This is the strong inside of a banquet chair's rear leg and back post, which is one continuous member with white plastic moulded over it. Datum: the leg's lower end, on its axis. The axis runs straight for 312 mm, bends 21.7° at radius 1,000, then runs straight for 235 to the finial's top.

The plastic is 27 mm across at the foot, 31 through the bend and 28 up to 22 mm under the top, where it necks to 24.5. It should be 2 to 4.5 mm thick everywhere, and 2 mm of it wraps the lower end. A push-in foot below and an insert for the finial above will be made to suit you. Cross members get welded to its sides.

Worst load: 61 Nm of bending at seat level, 432 mm along the axis. The chair is hosed down and stands in rain. We need 100,000 a year.

The plastic's limits nearly choose the section. At the bend, 31 less two walls of 4.5 leaves at least 22 mm; at the foot, 27 less two of 2 leaves at most 23. Stock 22 x 1.2 tube fits both.

In S355 it has a section modulus of 387 mm³, so 61 Nm gives 157 MPa against a yield of 355. I leave it without side holes, so that section holds at seat level too.

It is sawn and bent once on a CNC bender, with long straights at both ends for the clamp. It starts 2 mm above the leg's end, for the plastic to wrap, and stops 24 mm under the finial's top. Carried on through the neck, it would leave only 1.25 mm of plastic there.

The lower mouth is countersunk 0.6 mm at 45° after bending, as a true seat for the plug that keeps melt out of the bore. Zinc plating follows once the frame is welded.

The part in OpenSCAD (millimetres):

```openscad
// Upright core.

$fn = 96;

FOOT = [177, 0, 4.6];
KNEE = [133, 77, 500];
TOP = [172, 1, 918];
KNEE_R = 1000;
KNEE_STEPS = 90;
LEG_TUBE = 22;
LEG_WALL = 1.2;
END_COVER = 2;
LEAD_IN = 0.6;  // an open tube's end is countersunk, as the seat of the mould's sprung plug
TUBE_END = 24;
LEG = KNEE - FOOT;
BACK = TOP - KNEE;
KNEE_ANGLE = acos(LEG * BACK / (norm(LEG) * norm(BACK)));  // degrees
LEG_RUN = norm(LEG) - KNEE_R * tan(KNEE_ANGLE / 2);
BACK_RUN = norm(BACK) - KNEE_R * tan(KNEE_ANGLE / 2);
KNEE_RUN = KNEE_R * KNEE_ANGLE * PI / 180;
UPRIGHT_L = LEG_RUN + KNEE_RUN + BACK_RUN;
eps = 0.01;

// The length of the bend that lies before this run.
function bent(run) = min(max(run - LEG_RUN, 0), KNEE_RUN);

// The lean of the axis at this run, in degrees.
function lean(run) = bent(run) / KNEE_R * 180 / PI;

// The [x, z] point so far along an upright, from its own foot.
function station(run) =
    let (angle = lean(run), straight = run - LEG_RUN - bent(run))
    [
        KNEE_R * (1 - cos(angle)) + straight * sin(angle),
        LEG_RUN + KNEE_R * sin(angle) + straight * cos(angle)
    ];

// The runs along the axis of an upright's core, longer by over at both ends.
function upright_path(over = 0) = [
    END_COVER - over,
    for (i = [0 : KNEE_STEPS]) LEG_RUN + KNEE_RUN * i / KNEE_STEPS,
    UPRIGHT_L - TUBE_END + over
];

// A round bar of radius r along the path.
module bar(r, path) {
    n = $fn;
    last = len(path) - 1;
    points = [
        for (run = path)
            let (p = station(run), angle = lean(run))
            for (j = [0 : n - 1])
                let (u = r * cos(360 * j / n), v = r * sin(360 * j / n))
                [p[0] + u * cos(angle), v, p[1] - u * sin(angle)]
    ];
    faces = [
        [for (j = [0 : n - 1]) j],
        for (i = [0 : last - 1], j = [0 : n - 1])
            let (k = (j + 1) % n)
            [i * n + j, (i + 1) * n + j, (i + 1) * n + k, i * n + k],
        [for (j = [n - 1 : -1 : 0]) last * n + j]
    ];
    polyhedron(points, faces, convexity = 4);
}

// The mouth in the plastic at an open tube's end, and the countersink in the tube.
module funnel(bore) {
    r = bore / 2 + LEAD_IN;
    rotate_extrude()
        polygon([[0, 0], [r, 0], [r, END_COVER], [0, END_COVER + r]]);
}

d = LEG_TUBE;
wall = LEG_WALL;

difference() {
    bar(d / 2, upright_path());
    bar(d / 2 - wall, upright_path(eps));
    funnel(d - 2 * wall);
}
```
